- Carries the upper edge of a drive backplane and lets a technician lift it out by fingertip.
- Datum: the backplane's front face (x rearward), the blade's middle (y), the cover's underside (z, counted down).
- Backplane: 1.57 mm thick, top edge at z 2.2 mm. Tabs 5.5 mm wide at y ±44.5 mm rise to z 0.2 mm. Below them are 2.2 mm holes at z 6.2 mm.
- Cage lid: top at z 2.0 mm, with a 4.2 mm locating hole at x −18.6, y −2.25 mm.
- Two wall latches hang below: flat tops at z 1.9 mm, pilot holes for 2 mm screws at x −4.9, y ±87 mm. Screw heads are 4 mm across and 0.8 mm high.
- Walls at y ±95 mm.
- Drives reach to x −3.2 mm, tops at z 4.2 mm; their carriers' rails stand at z 3.5 mm, as far as x −9.1 mm.
- The drives' two bays have walls up to z 3.2 mm, as far as x −11.1 mm. Between the bays, y −6.6 to 2.1 mm is free.
- Load: seating a drive pushes 12 N rearward at each backplane hole.
- 55 °C; 100,000 a year.

Between cover and drives there is room for little more than a flat bar, so that is the base: 1.6 mm of PC-ABS, 181 mm long, with its top 0.3 mm under the cover. It is moulded with slides for the holes that run lengthwise in the blade.

At each tab a clip reaches over the backplane. Its slot is 1.8 mm wide for the 1.57 mm board. Behind the board a boss 4.4 mm square hangs down and takes a thread-forming screw. The 12 N acts 4.3 mm below the bar, so the boss sees 12 × 4.3 / (4.4³ / 6) = 3.6 MPa.

The weak place is the two strips beside each slot, with their middle 5.1 mm above the push. In a clip 11.5 mm wide they would be 2.3 × 1.6 mm each and see 12 × 5.1 / (2 × 2.3 × 1.6² / 6) = 31 MPa. PC-ABS yields near 40 MPa at 55 °C, so with sharp corners in its slot such a clip could crack after repeated seatings. The clips are therefore 15 mm wide and reach 4.4 mm behind the board, as the boss does, with 0.5 mm radii in the slot's corners. Their strips are 4.05 mm wide and see 12 × 5.1 / (2 × 4.05 × 1.6² / 6) = 18 MPa.

A 4 mm peg drops into the cage lid's hole and locates the middle. The latches are screwed up under the ends, with the heads sunk 0.6 mm so that they clear the cover.

Near each end is a finger pocket 1.8 mm deep. Its floor hangs below the bar and still clears the carriers' rails.

CAD program (CadQuery, mm):

```python
"""Backplane holder. A bar with a finger pocket near each end. Two clips reach over the backplane, take its tabs and carry the bosses that it is
screwed to. The peg enters the cage lid, and a latch hangs under each end.

Here x runs rearward from the chassis' front edge and z up from the outside of its floor: the backplane's front face is x = 97.1, and the
cover's underside is z = 49.24."""

import cadquery as cq

PILOT = 1.6  # for a thread-forming screw of 2
HOLDER_X, HOLDER_Z, HOLDER_PEG, HOLDER_WELL = 85, 47.3, (78.5, -2.25), 0.6
CLIP_Y, CLIP_TAB, FINGER_WELL = 44.5, 2.75, ((86.3, 97), (68, 84.5), 1.8)  # the holder's two clips with the board's tabs in them, and its pockets
LATCH_X = 92.2
LATCH_Y = 87
DRIVE_X = -6.5
DRIVE = (100.45, 69.85, 15)
DRIVE_END = DRIVE_X + DRIVE[0]
CARD_T = 1.57
BACKPLANE_X = DRIVE_END + 3.15
BACKPLANE_BACK = BACKPLANE_X + CARD_T
BACKPLANE_SCREWS = [(-CLIP_Y, 43), (CLIP_Y, 43)]
WALL = 1.6


def block(x, y, z, taper=0, r=0):
    """A box between two values on each axis, sketched at the first z; the far end is smaller by the taper."""
    outline = cq.Sketch().rect(x[1] - x[0], y[1] - y[0])
    if r:
        outline = outline.vertices().fillet(r)
    middle = ((x[0] + x[1]) / 2, (y[0] + y[1]) / 2, z[0])
    return cq.Workplane("XY", origin=middle).placeSketch(outline).extrude(z[1] - z[0], taper=taper)


def both(size):
    return (-size, size)


def inset(spans, by):
    return [(low + by, high - by) for low, high in spans]


under, top, (x, y), (well_x, well_y, deep) = HOLDER_Z, HOLDER_Z + WALL, HOLDER_PEG, FINGER_WELL
screws = [(LATCH_X, v) for v in both(LATCH_Y)]

holder = (
    block((HOLDER_X, BACKPLANE_X - 0.1), both(LATCH_Y + 3.4), (under, top), r=1)
    .union(block((HOLDER_X, BACKPLANE_BACK + 0.3), (-25.5, 17), (under, top)))
    .union(block((x - 3.5, HOLDER_X + 2), (y - 3.5, y + 3.5), (under, top), r=1.5))
    .union(cq.Workplane("XY", origin=(x, y, under)).circle(2).extrude(-2.8, taper=2))
    .copyWorkplane(cq.Workplane("XY", origin=(x, y, top)))
    .hole(2)
)

for span in (well_y, [-v for v in well_y[::-1]]):
    holder = holder.union(block(well_x, span, (under, top - deep - 1.15)))
    holder = holder.cut(block(*inset((well_x, span), 1.3), (top, top - deep), taper=5, r=1))

for v in both(CLIP_Y):
    tab, clip, boss = CLIP_TAB + 0.7, 7.5, (v - 2.2, v + 2.2)  # the strips between tab and clip bear the drive's push
    boss_x = (BACKPLANE_BACK, BACKPLANE_BACK + 4.4)
    holder = (
        holder.union(block((HOLDER_X, boss_x[1]), (v - clip, v + clip), (under, top), r=1))
        .cut(block((BACKPLANE_X - 0.2, BACKPLANE_BACK), (v - tab, v + tab), (under, top), r=0.5))
        .union(block(boss_x, boss, (under, BACKPLANE_SCREWS[0][1] - 2.2), taper=0.5))
    )

pilots = cq.Workplane("YZ", origin=(BACKPLANE_BACK, 0, 0)).pushPoints(BACKPLANE_SCREWS).circle(PILOT / 2).extrude(5)
holder = (
    holder.cut(pilots)
    .copyWorkplane(cq.Workplane("XY", origin=(0, 0, top)))
    .pushPoints(screws)
    .cboreHole(2.2, 4.6, HOLDER_WELL)
)

result = holder
```
